Behind the last joint of a robot arm, J7, its electronics need a cover. Datum: J6's axis is y; J7's runs along x at z = 64.

J7's metal barrel, Ø92, ends at x = −6. Three M3 threads with 6 mm of grip lie in its rim on Ø79, at 60, 180 and 300° from −z toward +y. J6's barrel, about Ø90, crosses below from y = −52 to 35. Its wall has Ø6 holes where the two lower screws pass. From y = 35 on, another cover continues that barrel, and needs a surface of yours to seal against.

Foam tape, 1.5 mm free, seals at 1.1 mm. The electronics end at x = −82.

The wrist swings about J6, so stay within 140 mm of that axis. No load but knocks; wiped with disinfectant. One per arm, 120 arms a year.

J6's barrel cuts away much of this cover's underside, which leaves a shape with undercuts. Printed in PA12 powder it needs no tool; it is then filled and painted.

The shell is 2.5 mm thick and Ø92, from x = −7.1 to −78, and a cone closes it to Ø68 at x = −92. Its outermost corner passes about 135 mm from J6's axis.

The notch keeps 1.1 mm from J6's barrel and runs back to about x = −42 at the bottom. Beyond y = 36 I let the shell run on under the neighbouring cover, as the land for that cover's tape.

Three M3 x 75 screws go in from the rear, with their heads in Ø7.5 recesses. Round them stand tubes that end on the metal rim and so limit the tape's squeeze. The lower two are slimmed to Ø5.6 where they pass the Ø6 holes.

The model, in OpenSCAD:

```openscad
// Roll cap.

$fn = 96;
BARREL_FN = 192;
eps = 0.05;

WRIST_OFFSET = 64;  // J6 to J7
J6_Y = -61;
FLANGE_T = 9;
CLEAR = 3.4;
WALL = 4;
SHELL = 2.5;
BLEND = 2;
WRIST_CAP_GAP = 1.1;
WRIST_CAP_RECESS = 7.5;
PITCH_FRONT_R = 44;
PITCH_SEAM_Y = 35;
PITCH_REAR_Y = 92;
PITCH_REAR_R = 47;
ROLL_R = 46;
ROLL_SEAM_X = -6;
ROLL_REAR_X = -78;
ROLL_CAP_X = -92;
ROLL_CAP_R = 34;
WRIST_CAP_PCD = 79;
ROLL_SCREW_L = 75;
WRIST_CAP_GRIP = 6;

start = ROLL_SEAM_X - WRIST_CAP_GAP;
head = ROLL_SCREW_L - WRIST_CAP_GRIP;
post = WRIST_CAP_RECESS / 2 + 1.5;

module along_y() rotate([-90, 0, 0]) children();

module along_x(z = 0) translate([0, 0, z]) rotate([0, 90, 0]) children();

function taper(x, x0, r0, x1, r1) = r0 + (r1 - r0) * (x - x0) / (x1 - x0);

// The J6 barrel, from its flange to that y.
module pitch_barrel(wall, end) {
    front = J6_Y + FLANGE_T;
    along_y() translate([0, 0, front])
        cylinder(h = end - front,
                 r1 = PITCH_FRONT_R - wall,
                 r2 = taper(end, front, PITCH_FRONT_R, PITCH_REAR_Y, PITCH_REAR_R) - wall,
                 $fn = BARREL_FN);
}

// The J7 barrel from its closed end to that x, with blends on its blunt corners.
module roll_barrel(wall, start) {
    r = ROLL_R - wall;
    over = 2 * BLEND;
    along_x(WRIST_OFFSET) rotate_extrude($fn = BARREL_FN)
        intersection() {
            offset(r = BLEND) offset(delta = -BLEND)
                polygon([
                    [-over, start + over],
                    [r, start + over],
                    [r, ROLL_REAR_X + wall * 0.4],
                    [ROLL_CAP_R - wall * 0.4, ROLL_CAP_X + wall],
                    [-over, ROLL_CAP_X + wall]
                ]);
            translate([0, ROLL_CAP_X - 1])
                square([ROLL_R + 1, start - ROLL_CAP_X + 1]);
        }
}

// Places of the long screws, which go in from the back.
module roll_cap_screws()
    along_x(WRIST_OFFSET)
        for (k = [0:2])
            rotate([0, 0, 60 + 120 * k])
                translate([WRIST_CAP_PCD / 2, 0, ROLL_SEAM_X])
                    rotate([180, 0, 0]) children();

module screw_recess() {
    translate([0, 0, -eps]) cylinder(d = CLEAR, h = head + 2 * eps);
    translate([0, 0, head]) cylinder(d = WRIST_CAP_RECESS, h = 60);
}

// What the roll cap keeps this far from, besides its seam: the J6 barrel. Past that barrel's
// seam the cap runs on under the neighbouring cover, as a land for its tape.
module roll_seat(gap) {
    pitch_barrel(-gap, PITCH_SEAM_Y + gap);
    pitch_barrel(WALL + gap, PITCH_REAR_Y);
}

module tube()
    rotate_extrude()
        polygon([[0, 0], [4.2, 0], [4.2, head - 4], [post, head - 2], [post, 100], [0, 100]]);

// A deep cap, notched for the other barrel, with a tube round each of its long screws.
// The tubes limit the squeeze of its tape.
difference() {
    union() {
        difference() {
            roll_barrel(0, start);
            difference() {
                roll_barrel(SHELL, start + eps);
                roll_cap_screws() tube();
            }
            roll_seat(WRIST_CAP_GAP);
        }
        roll_cap_screws() cylinder(r = 2.8, h = head / 2);
    }
    roll_cap_screws() screw_recess();
}
```
